A conveyor drive's motor bolts to its gear case by four M6 studs on a 100 mm circle. The joint between them needs a seal, to be renewed whenever a motor is changed. The fitter spreads sealing compound on it.

Both flanges are 120 mm across, round an 80 mm spigot. Neither face is whole. The case has a 35.8 mm bore centred 31.5 mm from the middle, so oil gets out to a radius of 49.4 mm. The motor's flange is hollow between radii of 43.5 and 55 mm, except near the studs.

The whole motor hangs from this joint, and its pinion must stay in line with the gear inside. The pinion overlaps that gear by only 0.5 mm at each end. Inside are synthetic oil, standing about 21 mm above the middle, and up to 0.2 bar; outside are dust and splashes. 20,000 a year for new drives.

The joint has to seal and also hold the motor straight. Rubber would give under the hanging motor and let the pinion tilt, and the nuts would lose their tension. Vulcanised fibre is hard, stands oil and cuts cleanly; the sealing compound fills what it can't follow.

It is 0.5 mm thick. That moves the motor by no more than the pinion's overlap, and leaves little thickness to settle.

The ring is 119 mm outside and 81 mm inside, so it stays 0.5 mm within the flange's edge and clears the spigot. It is kept this wide because of the broken faces: where the case's bore lets oil out to 49.4 mm, the seal is made on the motor's outer rim, from 55 to 59.5 mm.

Four 6.6 mm holes drop over the studs, which hold the gasket while the motor is offered up. A steel-rule die cuts it in one stroke.

CAD program (FreeCAD, mm):

```python
"""Flange gasket."""

from math import cos, radians, sin

import FreeCAD as App
import Part
from FreeCAD import Vector

FLANGE_D, SPIGOT_D, STUD_R = 120, 80, 50
FLANGE_GASKET = 0.5


def polar(radius, angle):
    return radius * cos(radians(angle)), radius * sin(radians(angle))


def four(radius, start=45):
    return [polar(radius, start + 90 * k) for k in range(4)]


disc = Part.makeCylinder(FLANGE_D / 2 - 0.5, FLANGE_GASKET)
holes = [Part.makeCylinder(SPIGOT_D / 2 + 0.5, FLANGE_GASKET)]
for x, y in four(STUD_R, 0):
    holes.append(Part.makeCylinder(3.3, FLANGE_GASKET, Vector(x, y, 0)))
gasket = disc.cut(holes)

result = gasket
Part.show(result)
```
